- Closes the driven end of a floor robot's brush roller and takes its torque, up to 0.15 N m at 1,150 rpm.
- Datum: the end face of the roller's core; outward is positive.
- The core is an ABS extrusion, 20 mm across, with a hexagon bore of 11 mm across flats. Six slots for blades and bristle strips are open at its end; the strips must not slide out.
- The blades run on past the core to 7.7 mm, outside a radius of 10.3 mm.
- The driver is an 11 mm square that narrows by 1 degree a side to its end at 2 mm. A screw head, 5.5 mm across, stands 2.4 mm beyond that end.
- The gearbox wall is at 12.6 mm.
- To be cleaned, the roller tilts by 9 degrees on the driver and then pulls off.
- 60,000 a year; hair and grit.

The core is ABS, so an ABS cap bonds to it well. A hexagon plug, 10.94 mm across flats and 7.2 mm long, carries the torque into the bore, so the bond only has to hold the cap on.

The body is 19.8 mm across where it meets the core. It covers the ends of the slots and shuts the strips in, and it stays under the blades' overhang. A flange 28 mm across follows from 8 to 10 mm, clear of the blades' ends and 2.6 mm from the gearbox wall.

The socket is 11.8 mm square at its floor and opens by 1 degree a side. With 8 mm of the driver inside, that play lets the roller tilt, and a 0.8 mm chamfer at the mouth leads the driver back in. About 2 mm of wall is left at the socket's corners. A hole of 7.4 mm or more through the plug clears the screw's head.

CAD program (CadQuery, mm):

```python
"""Drive cap."""

import math
import cadquery as cq

WALL, DRAFT = 2, 0.7
SLOPE = math.tan(math.radians(DRAFT))
CORE_R = 10
CORE_HEX = 11
CORE_Z = -17.4
CUP_L = 8
DOG = 11
DOG_LEAD = 0.8
SOCKET_FLOOR = -16.2


def turned(*profile):
    """A profile of (r, z) turned about z."""
    return cq.Workplane("XZ").polyline(profile).close().revolve(360, (0, 0), (0, 1))


def post(d, root, tip):
    """A drafted boss or core pin, d across at its tip."""
    return turned((0, root), (d / 2 + SLOPE * abs(tip - root), root), (d / 2, tip), (0, tip))


CAP_D = 28


def make_drive_cap():
    """Its square socket holds 8 of the driver (DOG), with just the play that lets the roller tilt on it."""
    floor, mouth = SOCKET_FLOOR - CORE_Z, CUP_L + WALL
    flange = cq.Workplane("XY", origin=(0, 0, CUP_L)).circle(CAP_D / 2).extrude(WALL)
    key = (
        cq.Workplane("YX")
        .polygon(6, 2 * (CORE_HEX - 0.06) / math.sqrt(3))
        .extrude(7.2, taper=DRAFT)
    )
    socket = (
        cq.Workplane("XY", origin=(0, 0, floor))
        .placeSketch(cq.Sketch().rect(DOG + 0.8, DOG + 0.8).vertices().fillet(1.4))
        .extrude(mouth - floor, taper=-1)
    )
    return (
        post(2 * CORE_R - 0.2, CUP_L, 0)
        .union(flange)
        .union(key)
        .cut(socket)
        .cut(post(7.4, floor, -8))
        .edges(cq.selectors.BoxSelector((-DOG, -DOG, mouth - 0.1), (DOG, DOG, mouth + 0.1), boundingbox=True))
        .chamfer(DOG_LEAD)
    )


result = make_drive_cap()
```
